This plate ties the base together and carries the ankle; 60 a year. Datum: the robot's middle, y to the rear, in mm.

On M8, the cheeks screwed from below and all others from above:
- posts at x ±178, y 5 and 150
- side plates at ±222, y −112, −90, −68
- castor columns at ±192, y 280: 12 pilot, three screws on Ø32
- ankle cheeks standing on top at ±96, y 14, 50, 90, 126, with 6 mm dowels at y 32 and 108

The cheek at +96 brings up to 460 N m about the cross axis.

A 3 mm shell in two parts, which meet at y −17, lies flat on top, held by M3 at ±200, y −35 and 335, and fairings by M4 at ±214, y 15 and 125. Panel controls hang through at x ±30 and ±90, y 328, with nuts 32 across corners; they slide off to the rear with the shell's rear part. A cable trunk rises at −58, 70. Drivers reach screws below at y −60 (x 59, 181), −65 (−191, −49), −120 (64, 176).

Room: x ±260, y −140 to 355, its rear corners rounded by 65.

The shell lies flat on this plate, so the M8 heads that enter from above must vanish in it. They need counterbores 8.2 mm deep. A 12 mm plate keeps 3.8 mm under each head; 10 mm would keep only 1.8.

The ankle's moment enters at one cheek and leaves mostly through the posts beside it: 460 / 0.145 = 3.2 kN on a 72 mm lever, over a strip about 80 mm wide, gives some 120 MPa. 6061-T6 yields at 276.

The outline, 472 × 490 mm, is laser-cut with the 250 × 110 window and four open slots for the controls. The 24 mm fingers between the slots back up the panel when someone hits a button. Counterbores are milled and threads cut in a jig. The four dowel holes are reamed with the cheeks screwed on and lined up by a stepped bar through their bores, so the ankle's two bearings line up without closely placed holes on three separate pieces. The bores' height over the cheeks' feet must still match, and plate and cheeks are marked as a set. Six 14 mm holes let a driver through.

The model, in CadQuery:

```python
"""Deck plate."""

import math
import cadquery as cq

CLEAR = {2: 2.4, 2.5: 2.9, 3: 3.4, 4: 4.5, 5: 5.5, 6: 6.6, 8: 9, 12: 13.5}  # ISO 273, medium
SINK = {2: 4.4, 2.5: 5.2, 3: 6.2, 4: 8, 5: 9.5, 6: 11, 8: 14.5}  # counterbores
DOWEL = (6, 20)
WHEEL_Y = -230
AXLE_COLLAR = 232
CASTOR_X, CASTOR_Y = 192, 280  # at the rear
TAIL = 370
FAIRING_SCREWS = [(214, -55), (214, 55)]
FLOOR_HALF = 236
DECK, DECK_SUNK, DECK_FRONT, DECK_REAR = 12, 8.2, -138, 352
DECK_WINDOW, DECK_WINDOW_Y, DECK_SLOT, DRIVER_HOLE = (250, 110), 230, 36, 14
COLUMN_CIRCLE = 32
COLUMN_PILOT = (12, 6)
POST_SPOTS = [(s * 178, y) for y in (5, 150) for s in (1, -1)]
SIDE_PLATE = 20
SIDE_HEADS = (118, 140, 162)
TOP_SCREWS = ((200, -35), (200, 335))  # one pair for each part of the shell; the first lies under the fairings
UNITS = {  # size and places on the floor plate
    "Wheel driver": ((130, 90, 32), (-120, -153)), "Converter 24 V": ((130, 75, 40), (-120, -65)), "Buffer battery": ((100, 50, 110), (-168, 52)), "Contactor": ((60, 50, 70), (78, -172), (163, -172)),
    "Safety relay": ((100, 45, 60), (120, -120)), "Converter 12 V": ((110, 65, 30), (120, -60)), "Brake chopper": ((100, 40, 25), (168, 48))}
EAR = 12  # screw ears of those units
PANEL_Y, STOP_X, MAIN_X, SOCKET_X, KEY_X = 328, -30, 90, 30, -90  # rear controls
TRUNK_HOLE, TRUNK_X = 44, -58
ANKLE_Y = 70
THIGH_X = 86
CHEEK = 20
CHEEK_HOLES = (-56, -20, 20, 56)
CHEEK_DOWELS = (-38, 38)


def circle_of(d, count, start=0):
    angles = [math.radians(start + k * 360 / count) for k in range(count)]
    return [(d / 2 * math.cos(a), d / 2 * math.sin(a)) for a in angles]


def rounded(long, wide, r, y):
    """A plate as thick as the deck, with round corners."""
    return cq.Workplane("XY", origin=(0, y, 0)).box(long, wide, DECK, centered=(True, True, False)).edges("|Z").fillet(r)


def ear_spots(name):
    (long, _, _), *spots = UNITS[name]
    return [(x + s * (long + EAR) / 2, y) for x, y in spots for s in (1, -1)]


def top(body):
    return body.faces(">Z").workplane(origin=(0, 0, DECK))


FAIRING_SPOTS = [(s * x, ANKLE_Y + s * y) for s in (1, -1) for x, y in FAIRING_SCREWS]
SHELL_SPOTS = [(s * x, y) for x, y in TOP_SCREWS for s in (1, -1)]
DECK_SCREWS = POST_SPOTS + [(s * (AXLE_COLLAR - SIDE_PLATE / 2), WHEEL_Y + y) for y in SIDE_HEADS for s in (1, -1)]
CHEEK_SPOTS = [(s * (THIGH_X + CHEEK / 2), ANKLE_Y + y) for s in (1, -1) for y in CHEEK_HOLES]
DECK_DOWELS = [(s * (THIGH_X + CHEEK / 2), ANKLE_Y + y) for s in (1, -1) for y in CHEEK_DOWELS]
CASTOR_SPOTS = [(s * CASTOR_X, CASTOR_Y) for s in (1, -1)]
COLUMN_SCREWS = [(x + dx, y + dy) for x, y in CASTOR_SPOTS for dx, dy in circle_of(COLUMN_CIRCLE, 3, 90)]

deck = rounded(2 * FLOOR_HALF, DECK_REAR - DECK_FRONT, 30, (DECK_FRONT + DECK_REAR) / 2)
deck = deck.cut(rounded(*DECK_WINDOW, 20, DECK_WINDOW_Y))

# the fingers between these slots bear a blow on the stop button
deck = (
    top(deck)
    .pushPoints([(x, (PANEL_Y + TAIL) / 2) for x in (STOP_X, MAIN_X, SOCKET_X, KEY_X)])
    .slot2D(TAIL - PANEL_Y + DECK_SLOT, DECK_SLOT, 90)
    .cutThruAll()
)

deck = top(deck).pushPoints(DECK_SCREWS + COLUMN_SCREWS).cboreHole(CLEAR[8], SINK[8], DECK_SUNK)

over_ears = [p for name in ("Converter 24 V", "Converter 12 V", "Safety relay") for p in ear_spots(name)]  # a driver reaches their screws through the deck
for d, spots in (
    (CLEAR[8], CHEEK_SPOTS),
    (DOWEL[0], DECK_DOWELS),
    (COLUMN_PILOT[0], CASTOR_SPOTS),
    (TRUNK_HOLE, [(TRUNK_X, ANKLE_Y)]),
    (4, FAIRING_SPOTS),
    (3, SHELL_SPOTS),
    (DRIVER_HOLE, over_ears),
):
    deck = top(deck).pushPoints(spots).hole(d)

result = deck
```
